A robot's forearm turns between two prongs. A reducer drives and locates it on one side; you design the hollow pin that supports it on the other. Datum is the outer face of the prong's web, on the elbow axis; it is the floor of a pocket 108 mm across and 20 mm deep. An 83 H7 bore passes the 12 mm web. Six M4 threads lie on a 94 mm circle in that floor. The forearm's ball bearing, 80 × 100 × 10, starts 12.5 mm inside the datum and must keep 0.3 mm of end play. The pin goes in last, from outside. Cable leads run through it in a plastic liner, 69.9 mm outside, with a flush collar 73.8 across and 1.5 thick; the liner snaps behind the pin's inner end. A lead holder needs two M3 threads on a 46 mm radius, at 201° and 219° from one fixing screw, counter-clockwise seen from outside. Allow 800 N radially at a hard stop. 300 a year.

The pin must leave room for the leads and still be a true bearing seat, so it is turned in C45, which expands with the bearing's steel ring. The seat is 79.98 mm, a sliding fit that lets the pin enter from outside after the forearm is in place.

Behind the seat, the diameter steps up to 82.92 mm to centre in the web. That step stops 0.3 mm short of the bearing, which gives the end play. A 104 × 5 mm flange fits the pocket and takes the six screws and the holder's two M3 threads.

The bore is 70 mm, with a 74 mm recess, 1.5 deep, for the liner's collar. That leaves a 5 mm wall at the seat. With 800 N acting 17.5 mm from the flange, the bending stress is 14 N m / 20,800 mm³, about 0.7 MPa, so cable room sets the wall, not strength. Blackening gives light rust protection without changing the fits.

The part in FreeCAD (millimetres):

```python
"""Elbow journal."""

import math
import FreeCAD as App
import Part
from FreeCAD import Vector

LEAD_IN = 0.5
LINK_PLAY = 0.08  # comes off a spigot's diameter where it sits in a link
SLIDING = 0.02  # play of a seat that slides or is bonded
FLOAT = 0.3  # end play of an idle bearing, so that the reducer alone locates its joint
CLEARANCE = {3: 3.4, 4: 4.5, 5: 5.5, 6: 6.6, 8: 9, 10: 11, 12: 13.5}
Z = Vector(0, 0, 1)


def polar(r, degrees, centre=(0, 0)):
    return centre[0] + r * math.cos(math.radians(degrees)), centre[1] + r * math.sin(math.radians(degrees))


def ring(pcd, count, start=0, centre=(0, 0)):
    return [polar(pcd / 2, start + 360 * k / count, centre) for k in range(count)]


BEARING_BORE, BEARING_WIDTH = 80, 10  # B6816
FORK_HALF = 71
RUNNING_GAP = 0.5
HUB_HALF = FORK_HALF - RUNNING_GAP
PRONG_WEB = 83
ELBOW_JOURNAL_PCD = 94

# The hollow pin on the idle side of a fork
neck = PRONG_WEB - HUB_HALF  # from the flange to the bearing
flange_d = 104
flange_t = 5
bore = 70
count = 6
screw = 4
COIL_POST = 150  # the middle of the lead holder's two threads: degrees from a fixing screw, clockwise seen from outside
holder = [polar(46, COIL_POST + way * 9) for way in (1, -1)]  # where a holder of the leads is screwed to its flange


def spigot(d, tip, root, play):
    """Profile points of a pilot from its chamfered tip to its root."""
    r, lead = (d - play) / 2, math.copysign(LEAD_IN, root - tip)
    return [(r - LEAD_IN, tip), (r, tip + lead), (r, root)]


def seat(d, mouth, floor):
    """Profile points of a bore from its chamfered mouth to its floor."""
    return [(d / 2 + LEAD_IN, mouth), (d / 2, mouth + math.copysign(LEAD_IN, floor - mouth)), (d / 2, floor)]


SLEEVE_FLANGE = (2, 1.5)

r, tip, shoulder = (BEARING_BORE - SLIDING) / 2, -neck - BEARING_WIDTH, FLOAT - neck
floor = flange_t - SLEEVE_FLANGE[1]
recess = [(bore / 2 + SLEEVE_FLANGE[0], z) for z in (flange_t, floor)]
profile = [(r - LEAD_IN, tip), (r, tip + LEAD_IN), (r, shoulder),
           *spigot(BEARING_BORE + 3, shoulder, 0, LINK_PLAY),
           (flange_d / 2, 0), (flange_d / 2, flange_t),
           *recess, *seat(bore, floor, tip)]

points = [Vector(x, 0, z) for x, z in profile]
face = Part.Face(Part.makePolygon(points + points[:1]))
journal = face.revolve(Vector(0, 0, 0), Z, 360)


def hole(d, x, y):
    """A hole through the flange."""
    return Part.makeCylinder(d / 2, flange_t + 1, Vector(x, y, -0.5), Z)


journal_holes = [hole(CLEARANCE[screw], x, y) for x, y in ring(ELBOW_JOURNAL_PCD, count)]
holder_holes = [hole(3, x, -z) for x, z in holder]  # M3 threads

result = journal.cut(Part.makeCompound(journal_holes + holder_holes))
Part.show(result)
```
